This is the live part of a terminal that joins two field wires to one winding lead, at 2.74 A. X is measured from the terminal's mid-plane, Y out from the transformer core, Z up.

- Two springs, 5 mm wide at X ±3.55, push back on a plane at Y 12.6, from Z 15.2 up, and forward on one at Y 29, at Z 20.2. Each gives up to 18 N. Wires come down along Y 29 and stop at Z 14.
- A plastic carrier has a shelf at Z 12.8, from Y 11.4 to 18.5, a post from Z 18.7 up, at Y 11.4 to 12.5, and a 1.8 mm web on the mid-plane: up to Y 13.5 behind, and at Z 16 to 22.7 between the springs. Behind Y 19 the web rises past Z 29.
- The housing's inside is 12.5 mm wide, with a wall at Y 30.4 and a lip at Z 24.2. A 60 N pull on a wire lifts the part against that lip.
- A probe comes down at X 0, Y 20.5.
- One or two wires, 0.81 or 1.12 mm thick, are soldered on near Y 24, Z 10, at least 5 mm from plastic, before the housing goes on.

140,000 a year.

Both spring forces can close inside one piece of metal, so the bar is a U: walls at Y 12.6 and 29 and a floor at Z 14 that stops the wire. Plastic then carries little lasting clamp load.

I stamp it from 1.2 mm half-hard brass and tin it for soldering and contact. A tail is cut from the floor and bent down, which puts the joint below the plastic. Its open fork, 1.3 mm wide and 3 mm deep, takes two wires one over the other.

The tail's window leaves 6.2 mm of floor. Two springs give 36 N x 6.8 mm there, about 170 MPa with the tension.

A 1.8 mm finger from the front wall bends back under the probe. The back wall has a 2 mm slot that centres the bar on the web. The 12 mm width carries both springs.

The part in FreeCAD (millimetres):

```python
"""Current bar."""

import FreeCAD as App
import Part
from FreeCAD import Vector

PLAY = 0.1
FIT = 0.2
LIP_Z = 24.2
BAR_T, BAR_R, BAR_W, BAR_RELIEF, BAR_BACK, BAR_FRONT, BAR_FLOOR, BAR_HEEL = 1.2, 1, 12, 1, 12.6, 29, 14, 18.5
BAR_TOP = LIP_Z - FIT
TAIL_W, TAIL_Y, TAIL_END, TAIL_ROOT, TAIL_WINDOW = 3.8, 24.2, 7.5, 26.7, 18.8
FORK_W, FORK_L = 1.3, 3  # takes both wires of a tap loop, one over the other
TEST_W, TEST_END, TEST_ROOT = 1.8, 19.2, BAR_TOP - 2.5
WEB_T = 1.8


def bent_strip(middle, thickness, radius, width):
    """Sheet bent along a middle line in YZ."""
    points = [Vector(-width / 2, y, z) for y, z in middle]
    ways = [(b - a).normalize() for a, b in zip(points, points[1:])]
    normals = [Vector(1, 0, 0).cross(way) for way in ways]
    bend = radius + thickness / 2
    sides, starts, ends = [], [], []
    for offset in (-thickness / 2, thickness / 2):
        edges = []
        last = points[0] + normals[0] * offset
        starts.append(last)
        # each corner is a right angle
        for i in range(1, len(ways)):
            before, after = ways[i - 1], ways[i]
            centre = points[i] + (after - before) * bend
            r = bend - offset * normals[i - 1].dot(after)
            p0 = centre - after * r
            p1 = centre + (before - after).normalize() * r
            p2 = centre + before * r
            edges.append(Part.LineSegment(last, p0).toShape())
            edges.append(Part.Arc(p0, p1, p2).toShape())
            last = p2
        end = points[-1] + normals[-1] * offset
        edges.append(Part.LineSegment(last, end).toShape())
        ends.append(end)
        sides.append(edges)
    first_cap = Part.LineSegment(starts[1], starts[0]).toShape()
    last_cap = Part.LineSegment(ends[0], ends[1]).toShape()
    profile = Part.Wire(sides[0] + [last_cap] + sides[1][::-1] + [first_cap])
    return Part.Face(profile).extrude(Vector(width, 0, 0))


back, front, floor = BAR_BACK - BAR_T / 2, BAR_FRONT + BAR_T / 2, BAR_FLOOR - BAR_T / 2
tail, finger = TAIL_Y + BAR_T / 2, BAR_TOP - BAR_T / 2
bar = bent_strip([(back, BAR_HEEL), (back, floor), (front, floor), (front, BAR_TOP)], BAR_T, BAR_R, BAR_W)

# the back wall is slotted for the carrier's web
slot_w = WEB_T + 2 * PLAY
bar = bar.cut(Part.makeBox(slot_w, BAR_BACK + BAR_R, BAR_HEEL, Vector(-slot_w / 2, 0, 0)))

# the test finger is cut from the front wall and bent back under the test hole
window_w = TEST_W + 2 * BAR_RELIEF
bar = bar.cut(Part.makeBox(window_w, 2 * BAR_T, BAR_TOP - TEST_ROOT,
                           Vector(-window_w / 2, front - BAR_T, TEST_ROOT)))
bar = bar.fuse(bent_strip([(front, TEST_ROOT), (front, finger), (TEST_END, finger)], BAR_T, BAR_R, TEST_W))
bar = bar.removeSplitter()

# the solder fork is cut from the floor and bent down, over 5 from the carrier
window_w = TAIL_W + 2 * BAR_RELIEF
bar = bar.cut(Part.makeBox(window_w, TAIL_ROOT - TAIL_WINDOW, 2 * BAR_T,
                           Vector(-window_w / 2, TAIL_WINDOW, floor - BAR_T)))
bar = bar.fuse(bent_strip([(TAIL_ROOT, floor), (tail, floor), (tail, TAIL_END)], BAR_T, BAR_R, TAIL_W))
bar = bar.removeSplitter()

r, y = FORK_W / 2, tail - BAR_T
low, top = TAIL_END - FORK_L, TAIL_END + FORK_L
left, right = Vector(-r, y, top - r), Vector(r, y, top - r)
fork = Part.Wire([
    Part.Arc(left, Vector(0, y, top), right).toShape(),
    Part.LineSegment(right, Vector(r, y, low)).toShape(),
    Part.LineSegment(Vector(r, y, low), Vector(-r, y, low)).toShape(),
    Part.LineSegment(Vector(-r, y, low), left).toShape(),
])
bar = bar.cut(Part.Face(fork).extrude(Vector(0, 2 * BAR_T, 0)))

result = bar.removeSplitter()
Part.show(result)
```
